At the tail of a racing quadcopter, one small piece carries the aerials. It bridges two upright hoops on seats that slope at 45 degrees. Datum: midway between the two seat screws.

- M3 screws at ±12 mm. The hoops are 5 mm thick, with outer faces at ±14.5 mm.
- One SMA bulkhead, which needs a 6.5 mm hole, for a 10 g video antenna.
- Two receiver tubes, 3 mm in diameter, one on each side of it.
- A crash at 50 g makes the antenna pull with about 5 N.
- It should not screen the aerials.
- Outdoor use, 500 a year, cheap to replace.

An insulating sheet doesn't screen the aerials, and a flat piece is the cheapest spare, so this is 2 mm phenolic laminate, routed to shape.

The plate is 29 mm long, flush with the hoops' outer faces, and its ears are 7.5 mm wide round two 3.2 mm screw holes. That is too narrow for the SMA hole, so the middle rises in a rounded crown to 10.8 mm. The hole sits 1.6 mm above the screw line, nearly central in that height, and keeps about 2.1 mm of sheet on both sides.

There 5 N between screws 24 mm apart gives 30 N mm on a section of 4.3 by 2 mm, about 10 MPa. A long antenna adds leverage, which is to be tested.

The tube holes lie 12.4 mm apart on the same line, with 1.45 mm of sheet between each and the SMA hole.

The part in CadQuery (millimetres):

```python
"""Antenna plate."""

import math
import cadquery as cq

M3_CLEAR = 3.2
HOOP_T = 5
HOOP_GAP = 19
HOOP_X = (HOOP_GAP + HOOP_T) / 2
SIDE_X = HOOP_GAP / 2 + HOOP_T
ANTENNA_T, EAR_H, CROWN_H, CROWN_R, EAR_R = 2, 7.5, 10.8, 13, 0.5
SMA_HOLE, TUBE_HOLE, TUBE_SPAN, ANTENNA_Y = 6.5, 3, 12.4, 1.6  # SMA bulkhead and two receiver tubes

crown_top = CROWN_H - EAR_H / 2
crown_x = math.sqrt(CROWN_R**2 - (crown_top - CROWN_R) ** 2)  # half width of the crown at y = 0

crown = (
    cq.Workplane("XY")
    .moveTo(-crown_x, 0)
    .threePointArc((0, crown_top), (crown_x, 0))
    .close()
    .extrude(ANTENNA_T)
)

plate = (
    cq.Workplane("XY")
    .rect(2 * SIDE_X, EAR_H)
    .extrude(ANTENNA_T)
    .edges("|Z")
    .fillet(EAR_R)
    .union(crown)
    # inner corners where the crown meets the ears
    .edges("|Z")
    .edges(cq.selectors.BoxSelector((-crown_x, EAR_H / 2 - 0.1, 0), (crown_x, EAR_H / 2 + 0.1, ANTENNA_T)))
    .fillet(3)
)

plate = (
    plate.faces(">Z")
    .workplane(origin=(0, 0, 0))
    .pushPoints([(0, ANTENNA_Y)])
    .hole(SMA_HOLE)
    .pushPoints([(s * TUBE_SPAN / 2, ANTENNA_Y) for s in (1, -1)])
    .hole(TUBE_HOLE)
    .pushPoints([(s * HOOP_X, 0) for s in (1, -1)])
    .hole(M3_CLEAR)
)

result = plate
```
